- Holds two forward cameras and a charging block behind a robot's front cover.
- Datum: the mounting plane that faces forward, on the centre line, at the height of the base plate's top.
- Base plate: M4 threads at x ±60, 15 behind the plane. Another plate lies 89 above it.
- Cameras: 72 g each, centred at x ±92, height 68. Each has two M3 threads 45 apart on a level line, and a cable from the middle of its back.
- Charging block: centred at height 21, with M3 screws from the front at x ±64. Its wires leave the back within 84 × 22.
- A third camera's strap, 72 wide, and its cable cross the plane on the centre line, from height 46 upward.
- Dry, with vibration from floor joints. 800 a year.

Both cameras should share one flat face so that they stay aligned with each other. One piece of 2 mm 5052 sheet gives that. It is laser-cut and folded once, with a foot on the base plate.

The foot and lower part are 150 mm wide. Above them the face spreads into wings 256 mm across, to reach the cameras, and stops at height 80, 9 mm below the upper plate. Each camera has two 3.4 mm holes and a 12 mm hole for its cable.

The block's screws come from the front, where no spanner reaches behind, so two 4.2 mm holes take clinch nuts. A window of 92 × 26 mm passes its wires. A notch 78 mm wide, open at the top from height 42, clears the third camera's strap by 3 mm on each side.

CAD program (build123d, mm):

```python
"""Sensor bracket, where it stands in the robot: the origin is on the floor midway between the drive wheels, y points forward and z up. The brief's datum lies at y = 224, z = 104."""

import math
from build123d import *

BASE_Z, BASE_T = 98, 6
BASE_TOP = BASE_Z + BASE_T
SHELF_Z = 193
SENSOR_Y = 224
SENSOR_SCREWS = (60, 209)
CAMERA_AT = (92, 172)
CAMERA_SCREW = 22.5
UP_CAMERA = (233, 159)
UP_BRACKET_W = 72
CONTACT_Z = 125
CONTACT_STRIP = (84, 8)
CONTACT_SCREW = 64
BRACKET_T = 2
CLEAR = {3: 3.4, 4: 4.5, 5: 5.5, 6: 6.6, 10: 10.5}
CLINCH = {3: (4.2, 6.3, 1.5), 4: (5.4, 7.9, 2), 5: (6.4, 8.7, 2)}  # hole, body, height
BOTH = (1, -1)


def sin(degrees):
    return math.sin(math.radians(degrees))


def tan(degrees):
    return math.tan(math.radians(degrees))


def pair(x, y):
    return [(x, y), (-x, y)]


def rounded(points, radius):
    """A polygon whose corners are rounded: by one radius, or by one for each corner."""
    radii = radius if isinstance(radius, (list, tuple)) else [radius] * len(points)
    ring, runs = [Vector(*p) for p in points], []
    for before, corner, after, r in zip(ring[-1:] + ring[:-1], ring, ring[1:] + ring[:1], radii):
        back, on = (before - corner).normalized(), (after - corner).normalized()
        half = back.get_angle(on) / 2
        runs.append((corner + back * r / tan(half), corner + (back + on).normalized() * (r / sin(half) - r), corner + on * r / tan(half)) if r else (corner,))
    edges = []
    for run, following in zip(runs, runs[1:] + runs[:1]):
        edges += [Edge.make_three_point_arc(*run)] if len(run) == 3 else []
        edges += [Edge.make_line(run[-1], following[0])] if (run[-1] - following[0]).length > 1e-6 else []
    face = Face(Wire(edges))
    return face if face.normal_at().Z > 0 else -face


def folded(points, t):
    """The section of a sheet that is bent at a radius of one thickness: points run along one face, and the metal lies on their left."""
    line = [Vector(*p) for p in points]
    ways = [(b - a).normalized() for a, b in zip(line, line[1:])]
    lefts = [Vector(-w.Y, w.X) for w in ways]
    other = [p + (a + b) * t / (1 + a.dot(b)) for p, a, b in zip(line, lefts[:1] + lefts, lefts + lefts[-1:])]
    near = [0, *(2 * t if a.cross(b).Z > 0 else t for a, b in zip(ways, ways[1:])), 0]
    return rounded([(p.X, p.Y) for p in line + other[::-1]], near + [3 * t - r if r else 0 for r in near[::-1]])


def circles(points, d, mode=Mode.SUBTRACT):
    """Round holes in the sketch that is being drawn."""
    with Locations(*points):
        Circle(d / 2, mode=mode)


def rods(places, d, length):
    """Cylinders about the z of each place, to cut holes with."""
    return [Solid.make_cylinder(d / 2, length, Plane(p).offset(-length / 2)) for p in places]


def facing_front(y):
    """A plane that looks forward; its x is the robot's -x, and its y the height."""
    return Plane((0, y, 0), x_dir=(-1, 0, 0), z_dir=(0, 1, 0))


def camera_screws():
    return [(s * CAMERA_AT[0] + e * CAMERA_SCREW, CAMERA_AT[1]) for s in BOTH for e in BOTH]


with BuildPart() as bracket:
    with BuildSketch(Plane.YZ):
        add(folded([(SENSOR_SCREWS[1] - 8, BASE_TOP), (SENSOR_Y, BASE_TOP), (SENSOR_Y, SHELF_Z)], BRACKET_T))
    extrude(amount=130, both=True)
    with BuildSketch(facing_front(SENSOR_Y)):
        wing = [(75, BASE_TOP - 1), (75, CAMERA_AT[1] - 40), (128, CAMERA_AT[1] - 12), (128, CAMERA_AT[1] + 12)]
        add(rounded(wing + [(-x, z) for x, z in wing[::-1]], [0, 8, 4, 4, 4, 4, 8, 0]))
    extrude(amount=-40, mode=Mode.INTERSECT)
    with BuildSketch(facing_front(SENSOR_Y)):
        circles(camera_screws(), CLEAR[3], Mode.ADD)
        circles(pair(CONTACT_SCREW, CONTACT_Z), CLINCH[3][0], Mode.ADD)
        circles(pair(*CAMERA_AT), 12, Mode.ADD)
        with Locations((0, CONTACT_Z)):
            RectangleRounded(CONTACT_STRIP[0] + 8, 26, 3)
        with Locations((0, UP_CAMERA[1] + 17)):
            RectangleRounded(UP_BRACKET_W + 6, 60, 4)
    extrude(amount=-BRACKET_T, mode=Mode.SUBTRACT)
    add(rods([Pos(*p, BASE_TOP) for p in pair(*SENSOR_SCREWS)], CLEAR[4], 6), mode=Mode.SUBTRACT)

result = bracket.part
```
